A tracked robot needs 40 of these a year, one for each sprocket shaft. It holds the shaft's bearings in the side plate and keeps water out of the hull.

Datum: the side plate's outer face, on the shaft's axis; outward is positive.
- Side plate: 4.76 mm thick, with a 40.3 mm hole and four 5.5 mm holes on a 56 mm circle, countersunk on the hull's side. The hull wall lies behind it, to −7.8 mm, with a 41 mm hole.
- Bearings: two 15 × 32 × 9 mm, at −12.05 to −3.05 mm and at 10 to 19 mm. A collar on the shaft keeps them apart.
- Shaft seal: 15 × 26 × 7 mm, outboard of the bearings.
- Room: a belt pulley begins at −23 mm. Outside, the sprocket begins at 21.2 mm and has a hollow 62 mm across; a clip on the shaft begins at 29.1 mm.
- Peak pulls, both forward: 268 N at 43 mm and 536 N at −31 mm.
- Mud, rain and splashing.

Everything here is round about one axis, so I turn it from 6061-T6 and anodise it. Bearing and seal seats can be bored in line from the two ends.

A 40 mm spigot centres it in the plate, and a 68 × 9 mm flange bears on the outer face. The flange has four M5 threads, so the screws come from the hull's side. The 32 mm bore runs from the inner end to a shoulder at 19 mm, which stops the outer bearing; a circlip groove near the inner end keeps the other one in. The wall is 4 mm, and 3.15 mm at the groove. Moments about the outer bearing put about 760 N on the inner one, light for a 6002.

Water has three ways in. The seal sits in a 26 mm bore at the nose. An O-ring groove, 2.4 mm wide and 1.15 mm deep, faces the plate. The spigot runs 8.2 mm past the hull wall to carry a V-ring. The nose ends at 28 mm, inside the sprocket's hollow.

The part in FreeCAD (millimetres):

```python
"""Bearing housing."""

import math
import FreeCAD as App
import Part
from FreeCAD import Vector

BEARINGS = {"6901": (12, 24, 6), "6001": (12, 28, 8), "6002": (15, 32, 9)}
LEAD_IN = 0.5
HOUSING_D = 40
HOUSING_IN = -16
HOUSING_OUT = 28
HOUSING_FLANGE_D = 68
HOUSING_FLANGE = 9
HOUSING_PCD = 56
HOUSING_SHOULDER = 19
HOUSING_LIP_D = 23
SEAL_D = 26
SEAL_WIDTH = 7
BORE_CLIP_OUT, BORE_CLIP_D, BORE_CLIP_GROOVE = -13.5, 33.7, 1.3  # DIN 472, 32
O_RING_BORE = 43
O_RING_CORD = 1.5
O_GROOVE_WIDTH = 2.4
O_GROOVE_DEPTH = 1.15


def rod(start, way, d, length):
    return Part.makeCylinder(d / 2, length, Vector(*start), Vector(*way))


def turned(profile):
    """A round solid about z from its half section: (diameter, z) corners."""
    points = [Vector(d / 2, 0, z) for d, z in profile]
    face = Part.Face(Part.makePolygon(points + points[:1]))
    return face.revolve(Vector(0, 0, 0), Vector(0, 0, 1), 360)


def circle_of(d, count, start=45):
    return [(d / 2 * math.cos(math.radians(start + 360 * k / count)), d / 2 * math.sin(math.radians(start + 360 * k / count))) for k in range(count)]


ABOVE = (0, 0, 1)
BEARING_SEAT = BEARINGS["6002"][1]
SEAL_OUT = HOUSING_OUT - SEAL_WIDTH - LEAD_IN
HOUSING_SPIGOT = [(HOUSING_D - 2, HOUSING_IN), (HOUSING_D, HOUSING_IN + 1), (HOUSING_D, 0), (HOUSING_FLANGE_D, 0), (HOUSING_FLANGE_D, HOUSING_FLANGE)]
HOUSING_NOSE = [(HOUSING_D, HOUSING_FLANGE), (HOUSING_D, HOUSING_OUT - 1), (HOUSING_D - 2, HOUSING_OUT)]
SEAL_BORE = [(SEAL_D + 2 * LEAD_IN, HOUSING_OUT), (SEAL_D, HOUSING_OUT - LEAD_IN), (SEAL_D, SEAL_OUT), (HOUSING_LIP_D, SEAL_OUT)]
BEARING_BORE = [(BEARING_SEAT + 2 * LEAD_IN, HOUSING_IN), (BEARING_SEAT, HOUSING_IN + LEAD_IN), (BEARING_SEAT, HOUSING_SHOULDER),
                (HOUSING_LIP_D, HOUSING_SHOULDER)]

housing = turned([*HOUSING_SPIGOT, *HOUSING_NOSE, *SEAL_BORE, *BEARING_BORE[::-1]])
housing = housing.cut(rod((0, 0, BORE_CLIP_OUT), ABOVE, BORE_CLIP_D, BORE_CLIP_GROOVE))
o_groove = rod((0, 0, 0), ABOVE, O_RING_BORE + O_RING_CORD + O_GROOVE_WIDTH, O_GROOVE_DEPTH).cut(
    rod((0, 0, 0), ABOVE, O_RING_BORE + O_RING_CORD - O_GROOVE_WIDTH, O_GROOVE_DEPTH))
housing = housing.cut(o_groove)
for x, y in circle_of(HOUSING_PCD, 4):
    housing = housing.cut(rod((x, y, 0), ABOVE, 5, HOUSING_FLANGE))  # M5

result = housing
Part.show(result)
```
